Design the cross wall that holds the front end of a 30 mm pin in a welded steel robot frame. A balance beam for the rear casters swings on this pin, just behind the wall.

Datum: y from the centre line, z from the floor. The wall stands on the base plate (top at z = 38), below the bed (underside at z = 170), between side walls with inner faces at y = ±196.5. The pin is at y = 0, z = 88, and pushes up on the wall with up to 20 kN. A 6 mm locking plate for the pin goes on the front face, with two M6 screws at y = ±20, z = 112. Ahead of the wall's rear face there are 25 mm up to the gearboxes.

An 8 mm power cable runs along the base plate on each side at y = ±35, with a 4 mm brake lead beside it. Fitters need to reach through with their fingers on both sides. 120 a year.

An 8 mm plate of S355 fills the whole opening, 393 by 132 mm, and is welded to base plate, bed and side walls, so it stiffens the frame as well. On 8 mm the pin presses with 20,000/(30 × 8) = 83 MPa, which S355 bears.

The pin's force goes up into the plate above it, and on to bed and side walls. If the 34 mm between the locking plate's screw holes carried everything, they would see 20,000/(34 × 8) = 74 MPa. The cables pass below the pin, out of the force's way. Two arches, from 18 to 46 mm off the centre and 22 mm high, leave a post 36 mm wide under the pin. The arches' upper corners have 10 mm radii.

Two 64 mm holes, 110 mm off the centre, let fingers through. The outline is laser-cut, and the edges are broken for hands and cables. The pin's seat is bored after welding, in line with the one at the pin's other end. The locking plate's M6 threads go through.

The part in CadQuery (millimetres):

```python
"""Beam bulkhead. Carries the front end of the beam's pin and its keeper; the power cables and brake leads pass under its arches.

Drawn lying flat: x here is the brief's y, y is the brief's z (height above the floor), and z runs forward from the wall's rear face at 0.
"""

import cadquery as cq

PLATE, HEAVY = 6, 12
BASE_Z = 32
BED_Z = 170
BASE_TOP = BASE_Z + PLATE
WHEEL_D = 200
AXLE_Z = WHEEL_D / 2
CASTER_Y = 231
CASTER_H = 106
ROCKER_T = 40
PIVOT_D = 30
END_PLAY = 0.5
BUSH_FLANGE = 2
KEEPER_PITCH = 40
KEEPER_Z = 124
ROCKER_IN = CASTER_Y - ROCKER_T / 2
WALL_OUT = ROCKER_IN - BUSH_FLANGE - END_PLAY
WALL_IN = WALL_OUT - HEAVY
PAD_TOP = CASTER_H + HEAVY
BEAM_H = 60
BAY_T = 8
CABLE_ARCH = (18, 46, 60)
HAND_HOLE = (110, 104, 64)
BEAM_Z = PAD_TOP - BEAM_H / 2
SIDES = (1, -1)

BEAM_KEEPER_SCREWS = [(s * KEEPER_PITCH / 2, KEEPER_Z + BEAM_Z - AXLE_Z) for s in SIDES]

near, far, top = CABLE_ARCH
arches = (
    cq.Workplane("XY")
    .pushPoints([(s * (near + far) / 2, BASE_TOP) for s in SIDES])
    .rect(far - near, 2 * (top - BASE_TOP))
    .extrude(BAY_T)
    .edges("|Z")
    .fillet(10)
)

result = (
    cq.Workplane("XY", origin=(0, BASE_TOP, 0))
    .box(2 * WALL_IN, BED_Z - BASE_TOP, BAY_T, centered=(True, False, False))
    .cut(arches)
    .faces(">Z")
    .workplane(origin=(0, 0, 0))
    .pushPoints([(s * HAND_HOLE[0], HAND_HOLE[1]) for s in SIDES])
    .hole(HAND_HOLE[2])
    .pushPoints([(0, BEAM_Z)])
    .hole(PIVOT_D)
    .pushPoints(BEAM_KEEPER_SCREWS)
    .hole(6)
)
```
